This shaft carries a fishing reel's spool and pulls it against the drag. It slides but doesn't turn.

Datum: its end face away from the crank, with the drag just touching. A collar with a 5 mm bore covers 0 to 5.6 mm and holds a 2 mm cross pin tightly at 1.85 mm. Ball bearings with 5 mm bores sit at 11.1 to 17.1, 43.4 to 47.4 and 53.8 to 57.8 mm. A turning pinion with a 3.2 mm bore starts at 58.9 mm. A dial with an M3 x 0.5 blind hole has its mouth at 87.4 mm and its flat floor at 96.0 mm. The hole's last millimetre has no thread. The shaft must stop the dial after one turn inward.

From the datum position the shaft moves 1.57 mm toward the crank and, with the dial backed off, up to 0.95 mm back. The dial pulls it with up to 612 N. Salt spray; 1,200 a year.

The shaft has to slide in three bearings, pass through a turning pinion and take 612 N in tension. I turn it from 5.5 mm bar in cold-drawn 316 stainless steel. The harder 420 rusts in salt spray, and rust would bind the shaft in bearings that leave it 0.03 mm. 316 takes the 122 MPa worked out below: even soft, it yields at about 205 MPa.

The thick part is 4.97 mm, so it slides in the 5 mm bearings. It steps down to a 3 mm stem at 57.2 mm. The pinion starts 1.7 mm further on and the shaft travels 1.57 mm, so the shoulder stays 0.13 mm clear.

The stem ends in 8 mm of M3 thread. At a stress area of 5.03 mm², 612 N gives 122 MPa. Beyond the thread is a 2 mm point, 1.6 mm long, which passes the unthreaded end of the dial's hole. It stands 0.5 mm short of the floor, which is one turn.

The cross hole is 2.1 mm, so the pin is tight in the collar only.

The model, in CadQuery:

```python
"""Spool shaft, turned from cold-drawn 316 stainless steel."""

import cadquery as cq

TOP = 23
PRESET = 0.5
SHAFT_D = 4.97
STEM_D = 3
SHAFT_END = -54.4
SHAFT_STEP = 2.8
DOG = 1.6
CROSS_PIN = 1.85
PIN_HOLE = 2.1
LEVER_ANGLE = 36
CAM_SEAT = 4.5
CAM_BASE = 1.6
RAMP_LEAD = 4
RAMP_START = 5
RIB_R = 2
CUP_FLOOR = 0.9
DIAL_DEEP = 8.6
LEVER_Z = TOP + 0.5
FOLLOWER_Z = LEVER_Z + CAM_SEAT + CAM_BASE + RAMP_LEAD * (RAMP_START + LEVER_ANGLE) / 360 + RIB_R
DIAL_Z = FOLLOWER_Z + CUP_FLOOR
SHAFT_LONG = DIAL_Z + DIAL_DEEP - PRESET - SHAFT_END  # its point stops the dial after one turn inward

# M3 with a dog point
stem = (
    cq.Workplane("XZ")
    .polyline([
        (0, 0),
        (STEM_D / 2, 0),
        (STEM_D / 2, SHAFT_LONG - DOG - 0.5),
        (1, SHAFT_LONG - DOG),
        (1, SHAFT_LONG),
        (0, SHAFT_LONG),
    ])
    .close()
    .revolve(360, (0, 0), (0, 1))
)

# the pin is tight in the collar only
pin_hole = (
    cq.Workplane("YZ", origin=(0, 0, CROSS_PIN))
    .circle(PIN_HOLE / 2)
    .extrude(SHAFT_D, both=True)
)

shaft = (
    cq.Workplane("XY")
    .circle(SHAFT_D / 2)
    .extrude(SHAFT_STEP - SHAFT_END)
    .union(stem)
    .cut(pin_hole)
)

result = shaft
```
